The forearm of a delta robot is a thin carbon rod with a ball joint at each end. Design the rod's end piece. The datum is the ball's centre, on the rod's axis.

- Ball: 16 mm, on a stud that stands square to the rod and swings up to 39° either way along it. The joint must come off sideways in a crash.
- The ball runs in a pressed-in plastic liner, 19 mm outside and 6.5 mm deep. The ball stands 1.5 mm through the liner's open floor.
- Rod: tube 16 mm outside, 13 mm inside. It starts 57 mm from the ball.
- A 5 mm cross pin, 50 mm from the ball and square to both stud and rod, carries a spring yoke that fits over 16 mm. It pulls with 108 N toward the stud.
- Rod force: 900 N pull, 700 N push, reversing in every cycle.
- Every gram is accelerated at 40 m/s².
- 1200 a year.

Low mass and 1200 a year point to 6061 bar, turned from both ends and then milled open on one side. A moulded end would be lighter, but it would creep under a pressed liner and pin.

The head is a 29 mm sphere, cut flat through the ball's centre, so the joint can leave sideways and the stud can swing. The liner's seat is 19 mm across and 6.5 deep. Behind it an 11 mm hole makes room for the ball where it stands through the liner.

Under the 900 N pull, the half section beside the ball is the weakest: about 123 mm², loaded 6 mm off its middle, which gives some 30 MPa. That is low enough for a load that reverses in every cycle. For the same reason the flat runs out in a 10 mm radius, and the head blends into the 16 mm shank with another.

A 12.8 mm spigot, 20 mm long, is bonded into the rod: 900 / 804 mm² = 1.1 MPa. An 8 mm bore lightens it.

The part in build123d (millimetres):

```python
"""Cup. A rod end, open toward -y, with the ball's centre at its origin."""

from math import sqrt
from build123d import *

BOND = 0.2
LINER = 19
LINER_DEPTH = 6.5
CUP_HEAD, CUP_EYE, CUP_BLEND, CUP_SHOULDER, CUP_END = 29, 11, 10, 57, 77
CUP_FLAT_END, CUP_RUN_OUT, CUP_LEAD_IN, CUP_BORE, CUP_BORE_DEPTH = 10, 10, 0.3, 8, 18
ROD, ROD_BORE = 16, 13
PIN = 5
PIN_AT = 50
LEAD_IN = 0.5
DOWEL_PRESS = 0.02
DOWN = (Align.CENTER, Align.CENTER, Align.MAX)


def facing(origin, way):
    """A place whose z points along way."""
    return Location(Plane(origin, z_dir=way))


def outline(points, plane=Plane.XY):
    """A polygon; a third number rounds its corner."""
    with BuildSketch() as flat:
        Polygon(*[p[:2] for p in points], align=None)
        for x, y, radius in (p for p in points if len(p) == 3):
            fillet(flat.vertices().sort_by_distance((x, y, 0))[0], radius)
    face = flat.face()
    return plane * (face if face.normal_at().Z > 0 else -face)


def bore(diameter, depth):
    Cylinder(diameter / 2, depth, align=DOWN, mode=Mode.SUBTRACT)


def lead_in(diameter, size=LEAD_IN):
    Cone(diameter / 2 - size, diameter / 2 + size, 2 * size, align=DOWN, mode=Mode.SUBTRACT)


CUP_SPIGOT = ROD_BORE - BOND
CUP_SHANK = [(ROD / 2, -sqrt(CUP_HEAD**2 - ROD**2) / 2), (ROD / 2, -CUP_SHOULDER), (CUP_SPIGOT / 2, -CUP_SHOULDER),
             (CUP_SPIGOT / 2, LEAD_IN - CUP_END), (CUP_SPIGOT / 2 - LEAD_IN, -CUP_END), (0, -CUP_END)]

with BuildPart() as cup:
    with BuildSketch(Plane.XZ) as section:
        with BuildLine():
            ThreePointArc((0, CUP_HEAD / 2), (CUP_HEAD / 2, 0), CUP_SHANK[0])
            Polyline(*CUP_SHANK, (0, CUP_HEAD / 2))
        make_face()
        fillet(section.vertices().sort_by_distance((*CUP_SHANK[0], 0))[0], CUP_BLEND)
    revolve()
    end = -CUP_FLAT_END - CUP_RUN_OUT
    extrude(outline([(0, CUP_HEAD), (0, end, CUP_RUN_OUT), (-CUP_HEAD, end), (-CUP_HEAD, CUP_HEAD)], Plane.YZ), CUP_HEAD, both=True, mode=Mode.SUBTRACT)
    with Locations(facing((0, 0, 0), (0, -1, 0))):
        bore(LINER, LINER_DEPTH)
        lead_in(LINER, CUP_LEAD_IN)
        bore(CUP_EYE, CUP_HEAD)
    with Locations(facing((0, 0, -CUP_END), (0, 0, -1))):
        bore(CUP_BORE, CUP_BORE_DEPTH)
    with Locations(facing((ROD / 2, 0, -PIN_AT), (1, 0, 0))):
        bore(PIN - DOWEL_PRESS, ROD)
        lead_in(PIN - DOWEL_PRESS, LEAD_IN)

result = cup.part
```
